The hub joins a robot's 100 mm upper arm to its shoulder shaft. Axes: x along the arm, y along the shaft from the arm's middle plane.
- Shaft end 12.02 diameter, y -5.5 to 12, key 4 x 4 x 10 toward the arm. An M5 screw with a 21 mm washer clamps the hub against a bearing's inner ring, 21.4 across, at y 11.5.
- The bearing's bracket starts at y 7; its opening is 25 across.
- The arm is 11 deep and starts at x 11.3. It seats at y 1 as far as x 29.3, where it steps out to y 4, with a 6 mm bore 3.2 deep at x 23.5, chamfered by 0.4 at its mouth and clear for M4 beyond, and a 3 mm dowel hole at x 15.5.
- Peak torque 6 N m, reversing, with no play; 60 N at the arm's end.
- With the arm 81 degrees down, hub and arm together meet a 10 mm buffer centred 6.5 inboard of the axis and 26 below it.
- Home switch, y 2 to 5.6: a cam 6 wide, reaching radius 21.3, 43 degrees above the arm.
- Quantity: 300 a year.

Clamping one M4 screw would leave the torque to friction, so the arm locates on a dowel and a raised pilot, 8 mm apart. The pilot then carries 60 x 84.5 / 8 = 634 N on 5.92 x 2.1 mm, below the bore's chamfer, or 51 MPa. With an M4 thread through it, its wall is under 1 mm, which is why the hub is C45 steel. The pilot's 0.08 mm of play in its bore would by itself let the arm's end move by 0.08 x 84.5 / 8 = 0.8 mm, so pilot and dowel are bonded into the arm with retaining compound, and the M4 screw is tightened to 3 N m while it is wet.

It is milled from flat bar, with pilot and dowel hole cut in one set-up, since their spacing clocks the arm. The 12 mm bore is pressed onto the shaft and has a broached keyway. The body runs from y -6 to 11.5 and stands 0.5 mm past the shaft's end, so the end screw really clamps it. Its 19 mm nose passes into the bracket and bears on the inner ring.

The lug is 5.5 mm thick and as deep as the arm, so both touch the buffer together; it ends at x 29, past the contact point at 25. The cam grows from the same web, with rounded corners for the switch lever.

The part in CadQuery (millimetres):

```python
"""Arm hub. z runs along the shaft from the arm's middle plane, as the brief's y does; the lug points along x, and y points down."""

import math
import cadquery as cq

LEAD_IN = 0.4
DOWEL_PRESS = 0.02
BRACKET_Y = 7
BRACKET_T = 28
BEARING_W = 11
BEARING_LIP = 1.5
BEARING_Y = BRACKET_Y + BRACKET_T - BEARING_LIP - 2 * BEARING_W
SHAFT_END_D = 12
KEY_W = 4
KEY_RISE = 1.8
KEY_PRESS = 0.03
HUB_D, HUB_FACE, HUB_NOSE_D = 22, -6, 19
LUG_Y, LUG_END = (1, 6.5), 29  # behind the arm, and as deep
LUG_DOWEL_X = 15.5
LUG_SCREW_X = 23.5
LUG_DOWEL_D = 3
LUG_PILOT_D = 6
LUG_PILOT_PLAY = 0.08
LUG_PILOT_H = 2.5
DOG_R, DOG_ANGLE, DOG_W, DOG_CORNER, DOG_ROOT = 21.3, -43, 6, 1, 2.2  # the cam trips the home switch with the arm 18 degrees above level; from 22 to 33 above, its round land holds the lever 0.5 further in, short of its stop
ARM_DEPTH = 11


def lead_in(d, mouth, inward):
    """The chamfer at the mouth of a bore, as a cone to cut away."""
    cone = cq.Solid.makeCone(
        d / 2 + LEAD_IN, d / 2 - 0.1, LEAD_IN + 0.1, pnt=cq.Vector(*mouth), dir=cq.Vector(*inward)
    )
    return cq.Workplane(obj=cone)


def level(z):
    """A workplane that looks up, at that height."""
    return cq.Workplane("XY", origin=(0, 0, z))


def keyed_bore():
    bore = level(0).circle(SHAFT_END_D / 2).extrude(BEARING_Y, both=True)
    key = (
        level(0)
        .rect(SHAFT_END_D / 2 + KEY_RISE, KEY_W - KEY_PRESS, centered=(False, True))
        .extrude(BEARING_Y, both=True)
    )
    return bore.union(key)


web_t = LUG_Y[1] - LUG_Y[0]

dog = (
    level(LUG_Y[0])
    .rect(2 * DOG_R, DOG_W, centered=(False, True))
    .extrude(web_t)
    .intersect(level(LUG_Y[0]).circle(DOG_R).extrude(web_t))
    .edges("|Z")
    .edges(">X")
    .fillet(DOG_CORNER)
    .rotate((0, 0, 0), (0, 0, 1), DOG_ANGLE)
)

lug = (
    level(LUG_Y[0])
    .rect(LUG_END, ARM_DEPTH, centered=(False, True))
    .extrude(web_t)
    .edges("|Z and >X")
    .fillet(1)
)

web = (
    level(LUG_Y[0])
    .circle(HUB_D / 2)
    .extrude(web_t)
    .union(dog)
    .union(lug)
    .edges("|Z")
    .filter(lambda e: math.hypot(e.Center().x, e.Center().y) < HUB_D / 2 + 1 and e.Center().x > 0)
    .fillet(DOG_ROOT)
)

hub = (
    web
    .union(level(HUB_FACE).circle(HUB_D / 2).extrude(LUG_Y[0] - HUB_FACE))
    .union(level(LUG_Y[1]).circle(HUB_NOSE_D / 2).extrude(BEARING_Y - LUG_Y[1]))
    .union(
        level(LUG_Y[0])
        .center(LUG_SCREW_X, 0)
        .circle((LUG_PILOT_D - LUG_PILOT_PLAY) / 2)
        .extrude(-LUG_PILOT_H)
    )
    .cut(keyed_bore())
    .cut(lead_in(SHAFT_END_D, (0, 0, BEARING_Y), (0, 0, -1)))
    .copyWorkplane(level(LUG_Y[1]))
    .pushPoints([(LUG_DOWEL_X, 0)])
    .hole(LUG_DOWEL_D - DOWEL_PRESS)
    .cut(lead_in(LUG_DOWEL_D, (LUG_DOWEL_X, 0, LUG_Y[0]), (0, 0, 1)))
    .copyWorkplane(level(LUG_Y[1]))
    .pushPoints([(LUG_SCREW_X, 0)])
    .hole(4)
)

result = hub
```
